- Top member of the portal on an indoor research robot. It carries the lidar, the emergency stop and sensors that students add later without drilling.
- Datum: the middle of its underside.
- It lies on two uprights of 40 x 40 slot-8 profile, centred 122.5 mm to each side. Each has an M8 thread down its core, and the screw in it is tightened once this part lies in place.
- On top, at the middle: the lidar's support, 75 mm across, held by two M5 screws 36 apart along the bar.
- Behind, 82 to one side and 20 above the underside: the stop button's holder, with two M5 screws 23 apart.
- Free length for sensors is wanted outside both uprights, within the robot's 424 mm width.
- On each end: a plastic cap, 40 x 40 and 4 thick, with a peg pressed 10 mm deep into the profile's plain 6.8 mm core hole.
- Load: 300 N rearwards at the middle.
- Dry rooms; ten a year.

Sensors that move every term call for slots on every side, so this is a length of the same 40 x 40 slot-8 profile as the uprights, sawn and anodised.

At 370 mm it reaches 42.5 mm past each upright and stays well within the robot's 424 mm.

The 300 N pull bends it with 300 x 245 / 4 = 18,400 N mm. The profile's four corner boxes alone, about 45 mm² each and 15.5 mm from the middle, give a section modulus near 2,160 mm³, so the stress is about 9 MPa.

The M8 screws in the uprights have their heads in the bar's lower slot, where no key reaches from the side. A 7 mm hole right through the bar, 62.5 mm from each end, lets a 5 mm key down to each. The holes run from slot to slot, so they cut only the core.

The ends butt against no other profile and stay untapped, so that the caps' pegs hold in the plain core hole.

The model, in build123d:

```python
"""Crossbar: z runs along it from the middle of one end, and y is up; the middle of its underside is at (0, -20, 185)."""

import functools
from build123d import *

PROFILE = 40
HALF = PROFILE / 2
PROFILE_R = 4
PROFILE_WALL = 1.5
SLOT = 8
LIP = 4.5
LIP_W = 2.8
SLOT_DEEP = 12.2
CHAMBER_W = 22
CORE_RIDGE, CORE_ROOT, WEB = 3.6, 3.6, 1.2  # the slot's floor is a ridge on the core, between two webs
CORE = 6.8  # core size of M8
END_THREAD, END_THREAD_L = 8, 15
KEY_HOLE = 7  # the hexagon key reaches the screw in an upright through it
FRAME_W, FRAME_L = 285, 325
POST_L, UPRIGHT_L, CROSSBAR_L = 105, 200, 370
LOWER_CROSS_L = FRAME_W - 2 * PROFILE
UPPER_SIDE_L = FRAME_L - 2 * PROFILE
X_OUT = FRAME_W / 2
X_SIDE = X_OUT - HALF
Y_FRONT = HALF
Y_PORTAL = 100
Y_REAR = FRAME_L - HALF
UP = (Align.CENTER, Align.CENTER, Align.MIN)
Z = Vector(0, 0, 1)


def rounded(corners, plane=Plane.XY):
    """A polygon through corners (x, y) or (x, y, radius)."""
    with BuildSketch(plane) as sketch:
        with BuildLine():
            Polyline(*[c[:2] for c in corners], close=True)
        make_face()
        for radius in sorted({c[2] for c in corners if len(c) > 2}):
            spots = [Vector(c[:2]) for c in corners if len(c) > 2 and c[2] == radius]
            fillet([v for v in sketch.vertices() if any((Vector(v) - s).length < 1e-4 for s in spots)], radius)
    return sketch.sketch


def quarter_turns(corners):
    """The corners, turned clockwise into each of the four quarters."""
    out = []
    for _ in range(4):
        out.append(corners)
        corners = [(y, -x, *rest) for x, y, *rest in corners]
    return out


SKIN = HALF - PROFILE_WALL
SLOT_SIDE = [
    (SLOT / 2, HALF, 0.8), (SLOT / 2, HALF - LIP, 0.4), (SLOT / 2 + LIP_W, HALF - LIP, 0.4), (SLOT / 2 + LIP_W, SKIN, 0.8), (CHAMBER_W / 2, SKIN, 0.8),
    (CHAMBER_W / 2, CHAMBER_W / 2 + WEB, 1.5), (CORE_ROOT, CORE_ROOT + WEB, 0.6), (CORE_RIDGE / 2, HALF - SLOT_DEEP, 1),
]
PROFILE_OUTLINE = sum(quarter_turns([(-x, y, r) for x, y, r in SLOT_SIDE] + SLOT_SIDE[::-1] + [(HALF, HALF, PROFILE_R)]), [])
VOID = CHAMBER_W / 2 + PROFILE_WALL
PROFILE_VOIDS = quarter_turns([(VOID, VOID, 0.8), (SKIN, VOID, 0.8), (SKIN, SKIN, PROFILE_R - PROFILE_WALL), (VOID, SKIN, 0.8)])
RAILS = {
    "Lower side rail": (FRAME_L, True, (Y_FRONT, Y_REAR), (Y_REAR,)),
    "Lower cross rail": (LOWER_CROSS_L, True, (), ()),
    "Post": (POST_L, True, (), ()),
    "Upper side rail": (UPPER_SIDE_L, True, (Y_PORTAL - PROFILE,), ()),
    "Upper cross rail": (FRAME_W, False, (HALF, FRAME_W - HALF), (HALF, FRAME_W - HALF)),
    "Upright": (UPRIGHT_L, True, (), ()),
    "Crossbar": (CROSSBAR_L, False, (CROSSBAR_L / 2 - X_SIDE, CROSSBAR_L / 2 + X_SIDE), ()),
}


@functools.cache
def profile_section():
    outline, voids = rounded(PROFILE_OUTLINE), [rounded(void) for void in PROFILE_VOIDS]
    with BuildSketch() as section:
        add(outline)
        add(voids, mode=Mode.SUBTRACT)
        Circle(CORE / 2, mode=Mode.SUBTRACT)
    return section.sketch


def rail(length, tapped, holes_y, holes_x):
    with BuildPart() as bar:
        extrude(profile_section(), amount=length, dir=Z)
        if tapped:
            with Locations((0, 0, 0), (0, 0, length - END_THREAD_L)):
                Cylinder(END_THREAD / 2, END_THREAD_L, align=UP, mode=Mode.SUBTRACT)
        for places, turn in ((holes_y, (90, 0, 0)), (holes_x, (0, 90, 0))):
            for z in places:
                with Locations(Location((0, 0, z), turn)):
                    Cylinder(KEY_HOLE / 2, PROFILE, mode=Mode.SUBTRACT)
    return bar.part


result = rail(*RAILS['Crossbar'])
```
